Design the upper end stop for a robot's arm. It sits under a stainless floor plate, and the arm also creeps against it to find its zero.

Datum: the centre of the stop's seat on the floor's underside, z up. The arm is a 52 mm polished stainless tube. When stopped, its axis passes through (-31.3, 28.1, -74) in the direction (0.389, -0.675, 0.627). The outer face of the body's wall lies at y = -11 and its corner at x = 13; stay inside both. The wall is 6 mm thick and welded to the floor's edge. Its lower edge is at z = 0, flush with the floor's underside, and the tube must never touch it.

Zeroing presses with about 120 N. A drive at its peak presses with about 3 kN. The place is hosed daily. 180 a year.

Left alone, the rising tube would strike the wall's lower edge and be notched. The stop has to meet it first, on a surface that fits it.

I take a block 20 × 20 × 5 mm, which leaves 1 mm to the wall's face. A saddle of 26 mm radius, cut along the stopped tube's axis, takes off the outer lower edge. At 5 mm deep the block holds the tube about 1.5 mm clear of the wall.

The saddle is a shallow crescent, about 2.7 mm wide at its middle and 18 mm long. Roughly 33 mm² bears, so 3 kN gives some 90 MPa, below the yield of 304. A flat edge would touch the round tube at a point and mark it, and the zero would drift with the mark.

The block is sawn from flat bar, and a ball mill cuts the saddle in strokes along the tube's direction. Its outer 5 mm lies under the wall's edge, across the seam between wall and floor, so that seam is ground flush first. The block is welded to both, so no screw thread opens into the sealed body.

CAD program (FreeCAD, mm):

```python
"""Impact pad. A saddle that stops the arm short of the wall's edge, and against which the arm finds its zero."""

import math
import FreeCAD as App
import Part
from FreeCAD import Vector

SHOULDER_R, SHOULDER_DROP = 150, 458
ARM_LENGTH = 280
ARM_ANGLE = 17
ARM_UP = 33
WALL_X = 169
STEP_Y = -206
BODY_H = 384
PAD_SIZE, PAD_AT = (20, 20, 5), (-13, 11)  # impact pad under the floor: along the wall and inward from its corner
ARM_D = 52
BALL_DROP = 28.5


def sin(degrees):
    return math.sin(math.radians(degrees))


def cos(degrees):
    return math.cos(math.radians(degrees))


def turned(point, degrees):
    return (point[0] * cos(degrees) - point[1] * sin(degrees), point[0] * sin(degrees) + point[1] * cos(degrees))


def wall_corner(inset=0):
    """Where the side wall turns 30 degrees toward the next leg, on its outside or so far inside."""
    return (WALL_X - inset, (STEP_Y + inset + (WALL_X - inset) * sin(120)) / cos(120))


SHOULDER = (-SHOULDER_R, -SHOULDER_DROP)
ARM_REACH = math.sqrt(ARM_LENGTH ** 2 - BALL_DROP ** 2)
TUBE_ANGLE = ARM_ANGLE - math.degrees(math.asin(BALL_DROP / ARM_LENGTH))


def pad_place():
    """An impact pad in its leg's frame: under the corner of the wall that ends at this leg.

    A leg is the part of the body that carries one arm. Its frame has x along the arm's shoulder axis, -y outward and z = 0 at the body's top.
    """
    corner = App.Placement(Vector(*turned(wall_corner(), 240), -BODY_H), App.Rotation(Vector(0, 0, 1), -30))
    return corner * App.Placement(Vector(*PAD_AT, 0), App.Rotation())


def stopped_tube():
    """The arm's tube at the top of its range as the pad sees it, with z along the tube."""
    tilt = App.Rotation(Vector(1, 0, 0), 90 + TUBE_ANGLE - ARM_ANGLE - ARM_UP)
    return pad_place().inverse() * App.Placement(Vector(0, *SHOULDER), tilt)


pad = Part.makeBox(*PAD_SIZE, Vector(-PAD_SIZE[0] / 2, -PAD_SIZE[1] / 2, -PAD_SIZE[2]))
tube = Part.makeCylinder(ARM_D / 2, ARM_REACH)
tube.Placement = stopped_tube()

result = pad.cut(tube)
Part.show(result)
```
